One end of a tension spring has to be anchored on a mower's steel deck; the other end pulls the arm of a belt tensioner. Datum: the point where the hook sits. The spring pulls level, along +y.

- The hook sits 65 mm above the deck.
- It is 4 mm wire, bent to 24 mm inside, and is fitted by hand.
- Pull: 400 N in work, and 510 N when the arm is levered back to change the belt.
- A guard's wall stands 50 mm behind the hook. The belt crosses under the spring 90 mm ahead of it.
- The anchor never has to come off the deck.
- Vibration from an engine at 3,300 rpm.
- 300 a year.

The pull of 510 N, 65 mm up, tries to tip the anchor forward with 33 N m. An upright plate in line with the spring takes that on edge: over its 59 mm foot, 10 mm thick, the bending stress is only about 6 MPa. The weld is what matters, and a long foot relieves it.

The foot therefore runs from 14 mm ahead of the hook to 45 mm behind it. It stretches back, where the guard leaves 50 mm, and stays far from the belt. The plate narrows upward to about 33 mm at the hook.

An 8 mm hole gives the 4 mm wire room to be threaded in by hand. The metal ahead of the hole is 10 mm wide, which the hook's 24 mm opening passes over.

The ear is laser cut from S235 plate, and its hole is drilled to give the wire a clean seat.

The model, in CadQuery:

```python
"""Spring ear."""

import cadquery as cq

LINK_T = 10
DECK_Z = 130
ARM_Z = 190
SPRING_HOLE = 8


def ear(base, height, r, hole):
    """A plate with its hole at the origin and its foot, base (from, to), height below."""
    return (
        cq.Workplane("YZ")
        .polyline([(base[0], -height), (base[1], -height), (r, r), (-r, r)])
        .close()
        .moveTo(0, 0)
        .circle(hole / 2)
        .extrude(LINK_T / 2, both=True)
        .edges("|X and >Z")
        .fillet(r - 3)
    )


result = ear((-45, 14), ARM_Z + LINK_T / 2 - DECK_Z, 14, SPRING_HOLE)
```
